In an outrunner motor for a small drone, this ring closes the magnetic circuit behind the magnets and holds them as they spin. Heights are from the motor's mounting face.

- Fourteen magnets of alternating poles are glued inside. Their backs lie on a 25.44 mm circle, from 7 to 20. Each is 4.2 mm wide and weighs 0.6 g.
- The bell's cap enters from above with a 25.47 mm spigot and is bonded in. Its flange, 27.5 mm across, rests on the ring at 24.
- The fixed base below is 27.5 mm across, with its top at 4.5. The ring must not touch it.
- Speed up to 7,400 rpm, torque up to 0.15 N m.
- Open to hall air and damp hands. 8,000 a year.

The ring has to conduct flux, which rules out aluminium and most stainless steels. Mild steel S235 does it cheaply, and paint keeps rust off the outside. The bore and the top face are masked, since a usual coat, 0.02 mm or more, would fill the 0.015 mm round the spigot. Once the magnets and cap are glued in, thin lacquer is brushed on the steel still bare between and below the magnets. It is turned, bored and parted from tube in one holding, so bore and outside run true to each other.

The bore is 25.5 mm, which leaves 0.03 mm for glue behind the magnets and half of that round the spigot. A 0.3 mm chamfer at the top leads the spigot in.

The wall is 1 mm, flush with the cap's flange. Each magnet sends half its width, 2.1 mm, of flux each way through that wall, so the steel may run close to saturation. I accept that to keep spinning mass low; the motor constant must be measured. Strength isn't the limit: at full speed a magnet pushes outward with only about 4 N.

The ring reaches from 5 to 24. It covers the magnets with 2 mm to spare below and still clears the base by 0.5 mm.

The model, in build123d:

```python
"""Flux ring."""

from build123d import *

MOTOR_D = 27.5
RING_BORE, RING_Z, RING_TOP = 25.5, 5, 24


def outline(corners, radius=0, plane=Plane.XY):
    """A closed sketch through corners (x, y) or (x, y, radius)."""
    with BuildSketch(plane) as sketch:
        Polygon(*[c[:2] for c in corners], align=None)
        for c in corners:
            if r := c[2] if len(c) > 2 else radius:
                fillet(sketch.vertices().sort_by_distance((c[0], c[1], 0))[0], r)
    face = sketch.sketch.face()
    return face if face.normal_at().dot(plane.z_dir) > 0 else -face


def section(corners):
    """Half section (r, z) of a round piece."""
    return outline(corners, plane=Plane.XZ)


with BuildPart() as ring:
    revolve(section([(RING_BORE / 2, RING_Z), (MOTOR_D / 2, RING_Z), (MOTOR_D / 2, RING_TOP), (RING_BORE / 2 + 0.3, RING_TOP), (RING_BORE / 2, RING_TOP - 0.3)]), Axis.Z)

result = ring.part
```
